- Closes the filling hole of a small water tank in a cleaning robot; the user opens it at the sink, often daily, with wet fingers.
- Hole: 14 mm, in a plastic cover 2 mm thick. Datum: its centre on the cover's top face.
- Above: a deck slides past 5 mm over the cover.
- Beside: a hinged lid starts 13.4 mm from the centre on one side. Rearward, 27 mm of cover are free.
- A pump draws about 250 ml of clean water out of the tank; air must get in to replace it.
- It must not fall out when the tank is carried.
- Yearly number: 30,000.

A plug pressed in and pulled out daily has to be soft and stay so when wet, hence silicone, moulded in one piece.

The neck is 14.5 mm across in the 14 mm hole, so it seals by being squeezed 0.25 mm all round. Below the cover a bead of 15.6 mm snaps out and holds the plug in. Its tip tapers to 12.8 mm to find the hole. The plug is hollow from below, with a wall of about 2 mm that can fold inward as the bead passes.

The head is 20 mm across and 1.6 mm thick. It stays 3.4 mm clear of the hinged lid and as much below the deck. A tongue 8 mm wide reaches 9 mm past the hole's edge, rearward where there is room, for wet fingers to pull. Flat on the cover, it would offer them only an edge 1.2 mm high, with no gap for a fingertip. So it slopes up from the head until 2 mm are free under its end; that end is 1.2 mm high, so its top stands 3.2 mm over the cover and 1.8 mm below the deck.

A 1.3 mm hole through the head lets air in as the pump draws. The price is a drip if the tank is turned over.

The model, in build123d:

```python
"""Fill plug."""

from build123d import *

WALL, DRAFT = 2, 0.6
FILL_D = 14
ADD = Mode.ADD
CUT = Mode.SUBTRACT


def rect(x0, x1, y0, y1, r=0):
    return poly([(x0, y0), (x1, y0), (x1, y1), (x0, y1)], r)


def poly(points, r=0):
    face = Face(Wire.make_polygon(points))
    face = face if face.normal_at().Z > 0 else Face(Wire.make_polygon(points[::-1]))
    return face.fillet_2d(r, face.vertices()) if r else face


def discs(points, d):
    return [Face(Wire.make_circle(d / 2, Plane((x, y, 0)))) for x, y in points]


def prism(outline, z0, z1, draft=DRAFT, on=Plane.XY, rounding=0):
    """The outline at z0, drawn to z1; it narrows on the way by the draft, and its far edges may be rounded."""
    solid = Solid.extrude(outline, (0, 0, z1 - z0))
    if draft:
        walls = [f for f in solid.faces() if abs(f.normal_at().Z) < 0.5]
        solid = solid.draft(walls, Plane.XY, draft if z1 > z0 else -draft)
    if rounding:
        solid = solid.fillet(rounding, solid.faces().sort_by(Axis.Z)[-1 if z1 > z0 else 0].edges())
    return on.offset(z0) * solid


def pad(outlines, z0, z1, draft=DRAFT, on=Plane.XY, mode=ADD, rounding=0):
    add([prism(o, z0, z1, draft, on, rounding) for o in (outlines if isinstance(outlines, list) else [outlines])], mode=mode)


def pocket(outlines, z0, z1, draft=DRAFT, on=Plane.XY, rounding=0):
    pad(outlines, z0, z1, draft, on, CUT, rounding)


def holes(points, d, z0, z1, on=Plane.XY):
    pocket(discs(points, d), z0, z1, 0, on)


def turned(profile, at=(0, 0), on=Plane.XY):
    """The solid that a profile of (radius, height) or (radius, height, rounding) sweeps about the upright axis."""
    face = Face(Wire.make_polygon([(0, r, z) for r, z, *_ in profile]))
    for r, z, rounding in (corner for corner in profile if len(corner) == 3):
        face = face.fillet_2d(rounding, face.vertices().sort_by_distance((0, r, z))[:1])
    return on * (Location(at) * Solid.revolve(face, 360, Axis.Z))


r = FILL_D / 2
with BuildPart() as part:
    add(turned([(0, 1.6), (r + 2.4, 1.6), (r + 3, 0), (r + 0.25, 0), (r + 0.25, -WALL), (r + 0.8, -WALL), (r + 0.8, -2.5), (r - 0.6, -4), (r - 1.8, -4), (r - 1.9, 0), (0, 0)]))
    # Grip, which slopes up to let a fingertip under its end
    grip = poly([(r + 1, 0.2), (r + 9, 2), (r + 9, 3.2), (r + 1, 1.4)])
    add(prism(grip, -5, 5, 0, Plane.YZ) & prism(rect(-4, 4, 0, r + 9, 2), 0, 4, 0))
    holes([(0, 0)], 1.3, 0, 2)  # lets air in as the water leaves

result = part.part
```
